Design the part that holds down an 8.5 kg battery in a robot that bumps over kerbs and may roll over; allow for 5 g upward. The pack is 240 mm square and 150 mm high, with its top edges rounded to 5 mm, and stands in an opening of a floor plate whose top lies 6 mm above the pack's foot. From the pack's centre, that plate has M5 threads at 18 mm to either side and 136 mm to front and rear. A sponge pad, 2 mm thick when squeezed, lies across the middle of the pack's top. Two carrying handles rise from the top and leave 102 mm free between them. The bay is dry, and 60 are needed a year.

Five g on 8.5 kg is 417 N, or 208 N at each end. One bridge of sheet over the pack does the job: down both sides, with a foot turned out at each end. I make it 60 mm wide, which passes between the handles with 21 mm to spare on either side and leaves room for two screws a foot.

The pad first pushes up the middle of the top, which bows. After 2 mm at most the pack meets the top beside the legs, and these take the rest. In 3 mm sheet with stiff legs, a bow of 2 mm over 245 mm costs 24 x 70,000 x 1.5 x 2 / 245² = 84 MPa, against about 190 MPa that 5052-H32 bears. In the feet, 13.5 mm from leg to screws, and the 49 mm of width that the two holes leave, give 208 x 13.5 / (49 x 3² / 6) = 38 MPa. The legs stop the pack sliding forward or back. They stand 242 mm apart inside, 1 mm clear of the pack at each end: at the pack's own 240 mm, a strap bent 0.5 mm narrow, or a pack 0.5 mm over, wouldn't go together without force. The top stands 2 mm over the pack, which sets the pad's squeeze when the feet are screwed down.

It is laser-cut with its four 5.5 mm holes, then bent four times at 4 mm inside radius. In the dry bay it stays bare.

CAD program (build123d, mm):

```python
"""Battery strap. x and y count from the pack's centre, with y to the rear; z counts from the ground, and the pack's foot is at z = 58."""

import math
from build123d import *

CLEAR = {3: 3.4, 4: 4.5, 5: 5.5, 6: 6.6, 8: 9, 10: 11}  # ISO 273 medium
FOAM_GAP = 2
TUB_T = 3
BELLY_Z = 55
FLOOR_Z = BELLY_Z + TUB_T
PLATE_Z = FLOOR_Z + 6
BATTERY, BATTERY_Y = (240, 240, 150), -205
STRAP_T, STRAP_W, STRAP_FOOT, STRAP_BEND = 3, 60, 22, 4
STRAP_PLAY = 1  # between each leg and the pack, for the tolerance of both
STRAP_SCREWS = [(x, BATTERY_Y + s * (BATTERY[1] / 2 + 16)) for x in (-18, 18) for s in (-1, 1)]
AXES = {"+X": (1, 0, 0), "-X": (-1, 0, 0), "+Y": (0, 1, 0), "-Y": (0, -1, 0), "+Z": (0, 0, 1), "-Z": (0, 0, -1)}


def moved(spots, by):
    return [(u + by[0], v + by[1]) for u, v in spots]


def pose(origin, z="+Z", x=None):
    """A place whose z and x point the named ways."""
    return Location(Plane(origin, AXES[x or ("+Y" if z[1] == "X" else "+X")], AXES[z]))


def at(way, level, spots=((0, 0),)):
    """Places on the face that looks the named way; a spot gives the two other coordinates in the order x, y, z."""
    k = "XYZ".index(way[1])
    return [pose((*spot[:k], level, *spot[k:]), way) for spot in spots]


def outline(corners, plane=Plane.XY):
    """A face through corners (x, y) or (x, y, radius)."""
    marks = []
    for before, corner, after in zip(corners[-1:] + corners[:-1], corners, corners[1:] + corners[:1]):
        p, r = Vector(corner[:2]), corner[2] if len(corner) > 2 else 0
        a, b = (Vector(before[:2]) - p).normalized(), (Vector(after[:2]) - p).normalized()
        half = math.radians(a.get_angle(b)) / 2
        marks.append((p + a * (r / math.tan(half)), p + (a + b).normalized() * (r / math.sin(half) - r), p + b * (r / math.tan(half))) if r else (p,))
    return joined(marks, plane)


def joined(marks, plane):
    edges = []
    for mark, following in zip(marks, marks[1:] + marks[:1]):
        if len(mark) == 3:
            edges.append(Edge.make_three_point_arc(*mark))
        if (following[0] - mark[-1]).length > 1e-6:
            edges.append(Edge.make_line(mark[-1], following[0]))
    face = Face(Wire(edges))
    return plane * (face if face.normal_at().Z > 0 else -face)


def bent(path, t, r, plane=Plane.XY):
    """The section of a sheet of thickness t that follows the middle line path, with bends of inside radius r."""
    ways = [(Vector(b) - Vector(a)).normalized() for a, b in zip(path, path[1:])]
    sides = {1: [], -1: []}
    for p, come, go in zip(path, ways[:1] + ways, ways + ways[-1:]):
        mitre, bend = Vector(-come.Y - go.Y, come.X + go.X) * (t / 2 / (1 + come.dot(go))), come.cross(go).Z
        for side, corners in sides.items():
            q = Vector(p) + mitre * side
            corners.append((q.X, q.Y, 0 if abs(bend) < 1e-9 else r if bend * side > 0 else r + t))
    return outline(sides[1] + sides[-1][::-1], plane)


def sink_in(places, steps):
    """Cuts the hole (diameter, depth), ... into the piece at each place."""
    tool = Solid.revolve(outline([(0, 0), *[(d / 2, -depth) for d, depth in steps], (0, -steps[-1][1])], Plane.XZ), 360, Axis.Z)
    with Locations(*places):
        add(tool, mode=Mode.SUBTRACT)


def drill(places, d, depth):
    sink_in(places, [(d, 0), (d, depth)])


STRAP_Z = FLOOR_Z + BATTERY[2] + FOAM_GAP
STRAP_PATH = [(s * (BATTERY[1] / 2 + STRAP_T / 2 + out), z) for s, out, z in [(-1, STRAP_FOOT, PLATE_Z + STRAP_T / 2), (-1, STRAP_PLAY, PLATE_Z + STRAP_T / 2), (-1, STRAP_PLAY, STRAP_Z + STRAP_T / 2),
                                                                             (1, STRAP_PLAY, STRAP_Z + STRAP_T / 2), (1, STRAP_PLAY, PLATE_Z + STRAP_T / 2), (1, STRAP_FOOT, PLATE_Z + STRAP_T / 2)]]

with BuildPart() as strap:
    extrude(bent(STRAP_PATH, STRAP_T, STRAP_BEND, Plane.YZ), STRAP_W / 2, both=True)
    drill(at("-Z", PLATE_Z, moved(STRAP_SCREWS, (0, -BATTERY_Y))), CLEAR[5], STRAP_T)

result = strap.part
```
